- Lower half of a robot's weatherproof camera head, 40 a year. A hood, 164 mm wide inside, closes it from above on a gasket 63 mm above the datum, and is screwed to both sides by M4 at 25 mm behind and 35 and 95 mm ahead, 24 mm below the datum.
- Datum: the tilt axis, at the head's middle.
- A 20 mm thick arm holds the head on that axis and swings from below to behind. A separate sealed well, 23 mm wide inside, is bonded over the arm's way in. It reaches 35 mm ahead along the floor and 39 mm up the back.
- Zoom camera: lens axis 6 mm up and 28 right, front at 124 ahead; feet on M4 at 60 and 100 ahead, 28 right, standing 55 below.
- Window: 60 mm glass, under a ring with three M3 on a 69 mm circle.
- Lamp: M32 neck, 16 up and 46 left.
- Tilt motor's foot: M4 at 20 behind and 10 ahead, 38 left, standing 55 below.
- One cable comes in by an M16 gland.

The tray has to be light, since the tilt motor carries it, and tight against rain. I fold it from one 2 mm sheet of 5052-H32: a floor and four walls, 170 mm long, 164 wide and 120 high. Sealant closes the four corners. The front wall's inside lies at 126 mm, 2 mm ahead of the lens.

The arm's way in is a 23 mm wide slot, cut through the floor and on up the back wall. It leaves 1.5 mm on each side of the arm, and ends where the well does.

The front has a 52 mm opening, smaller than the 60 mm glass so that this has an edge to seal on, and a 32.3 mm hole for the lamp. The cable's 16.2 mm hole is high in the back wall, beside the slot.

Holes for the hood and the ring are sized for clinched M4 and M3 nuts, because 2 mm sheet is too thin to tap. The feet of camera and motor get 4.5 mm holes, screwed from below.

The part in CadQuery (millimetres):

```python
"""Camera tray. Open toward +z; x runs forward from the middle of its floor, y toward the robot's left.
The places in capitals count from the tilt axis, which lies 43 behind and 57 above that origin."""

import math
import cadquery as cq

BOX_T = 2
POST_T = 20
WELL_W = POST_T + 3
WELL_ENDS = (35, 39)
CAMERA_GLAND = (35, 45)
TRAY_XS = (-42, 128)
TRAY_YS = (-57, 63)
TRAY_HALF = 82
HOOD_SCREWS = [(x, -24) for x in (-25, 35, 95)]
LENS_AT = (6, 28)
LENS_D = 58
LENS_PCD = 69
LIGHT_AT = (16, -46)
LIGHT_D = 36
TILT_FEET = [(-20, -38), (10, -38)]
ZOOM_SCREWS = [(60, 28), (100, 28)]
CLEAR = {3: 3.4, 4: 4.5, 5: 5.5, 6: 6.6, 8: 9, 10: 11, 12: 13}
CLINCH = {3: (4.2, 6.3, 1.5), 4: (5.4, 7.9, 2), 6: (8.7, 11, 4)}  # self-clinching nuts: hole, body, height
SIDES = (-1, 1)


def sin(degrees):
    return math.sin(math.radians(degrees))


def cos(degrees):
    return math.cos(math.radians(degrees))


def bolt_circle(d, count=4, first=45):
    return [(d / 2 * cos(first + k * 360 / count), d / 2 * sin(first + k * 360 / count)) for k in range(count)]


def block(xs, ys, zs):
    return (
        cq.Workplane("XY")
        .box(abs(xs[1] - xs[0]), abs(ys[1] - ys[0]), abs(zs[1] - zs[0]))
        .translate((sum(xs) / 2, sum(ys) / 2, sum(zs) / 2))
    )


def folded(plane, w, h, t):
    """The U-shaped section of a sheet t thick, w wide and h high, with bends of inner radius t."""
    return (
        cq.Workplane(plane)
        .moveTo(-w / 2, h)
        .lineTo(-w / 2, 2 * t)
        .tangentArcPoint((2 * t, -2 * t))
        .lineTo(w / 2 - 2 * t, 0)
        .tangentArcPoint((2 * t, 2 * t))
        .lineTo(w / 2, h)
        .lineTo(w / 2 - t, h)
        .lineTo(w / 2 - t, 2 * t)
        .tangentArcPoint((-t, -t))
        .lineTo(2 * t - w / 2, t)
        .tangentArcPoint((-t, t))
        .lineTo(t - w / 2, h)
        .close()
    )


def pan(l, w, h, t):
    """A box folded from one sheet, its floor on z = 0, its four walls rising to h and meeting corner to corner; sealant closes the corners."""
    body = folded("XZ", l, h, t).extrude(w / 2 - 2 * t, both=True)
    body = body.union(folded("YZ", w, h, t).extrude(l / 2 - 2 * t, both=True))
    for s in SIDES:
        body = body.union(block((s * l / 2, s * (l / 2 - t)), (t + 0.3 - w / 2, w / 2 - t - 0.3), (2 * t + 1, h)))
        body = body.union(block((t + 0.3 - l / 2, l / 2 - t - 0.3), (s * w / 2, s * (w / 2 - t)), (2 * t + 1, h)))
    return body


l, h, mid = TRAY_XS[1] - TRAY_XS[0], TRAY_YS[1] - TRAY_YS[0], sum(TRAY_XS) / 2
tray = pan(l, 2 * TRAY_HALF, h, BOX_T)

# the mouth of the well
tray = tray.cut(block((-l / 2, WELL_ENDS[0] - mid), (-WELL_W / 2, WELL_W / 2), (0, WELL_ENDS[1] - TRAY_YS[0])))

# the lead's gland
tray = tray.cut(
    cq.Workplane("YZ", origin=(-l / 2, 0, 0))
    .pushPoints([(-CAMERA_GLAND[1], CAMERA_GLAND[0] - TRAY_YS[0])])
    .circle(16.2 / 2)
    .extrude(BOX_T)
)

# the lens, its screws and the light
lens = (-LENS_AT[1], LENS_AT[0] - TRAY_YS[0])
front = cq.Workplane("YZ", origin=(l / 2 - BOX_T, 0, 0))
tray = tray.cut(front.pushPoints([lens]).circle((LENS_D - 6) / 2).extrude(BOX_T))
tray = tray.cut(
    cq.Workplane("YZ", origin=(l / 2 - BOX_T, 0, 0))
    .pushPoints([(lens[0] + a, lens[1] + b) for a, b in bolt_circle(LENS_PCD, 3, 90)])
    .circle(CLINCH[3][0] / 2)
    .extrude(BOX_T)
)
tray = tray.cut(
    cq.Workplane("YZ", origin=(l / 2 - BOX_T, 0, 0))
    .pushPoints([(-LIGHT_AT[1], LIGHT_AT[0] - TRAY_YS[0])])
    .circle((LIGHT_D - 3.7) / 2)
    .extrude(BOX_T)
)

# the hood's screws, through both side walls
tray = tray.cut(
    cq.Workplane("XZ")
    .pushPoints([(x - mid, y - TRAY_YS[0]) for x, y in HOOD_SCREWS])
    .circle(CLINCH[4][0] / 2)
    .extrude(TRAY_HALF, both=True)
)

# the screws in the floor
tray = tray.cut(
    cq.Workplane("XY")
    .pushPoints([(x - mid, -t) for x, t in TILT_FEET + ZOOM_SCREWS])
    .circle(CLEAR[4] / 2)
    .extrude(BOX_T)
)

result = tray
```
